A servo carries its type and ratings on top, where the user can read them once it is mounted.

- The cover has a flat recess for this marking: 10.4 × 17.0 mm, 0.3 mm deep, with 0.8 mm corner radii. The cover is glass-filled nylon.
- The marking must stay below the recess's rim, so that fingers and passing cables don't lift its edge.
- It meets splashes, dust and traces of grease.
- It goes on by hand as the last piece of the case.
- 20,000 a year.

Printed, self-adhesive PET film does this job: it doesn't soften in water as paper does, and it needs no fixing besides its own glue. It is die cut, which gives every piece the same outline.

The label is 10.2 × 16.8 mm. That leaves 0.1 mm all round, so it can be placed by hand without riding up the rim. Its 0.7 mm corner radii keep the same gap in the corners, and there is no sharp point to peel. At 0.1 mm thick it lies 0.2 mm below the rim, out of reach of a cable dragged across the cover.

The part in CadQuery (millimetres):

```python
"""Label."""

import cadquery as cq

FRAME_L = 11.8
FRAME_W = 18.4
FRAME_RIM = 0.7
LABEL_T, LABEL_R, LABEL_GAP = 0.1, 0.7, 0.1

rim = FRAME_RIM + LABEL_GAP

label = (
    cq.Workplane("XY")
    .rect(FRAME_L - 2 * rim, FRAME_W - 2 * rim)
    .extrude(LABEL_T)
    .edges("|Z")
    .fillet(LABEL_R)
)

result = label
```
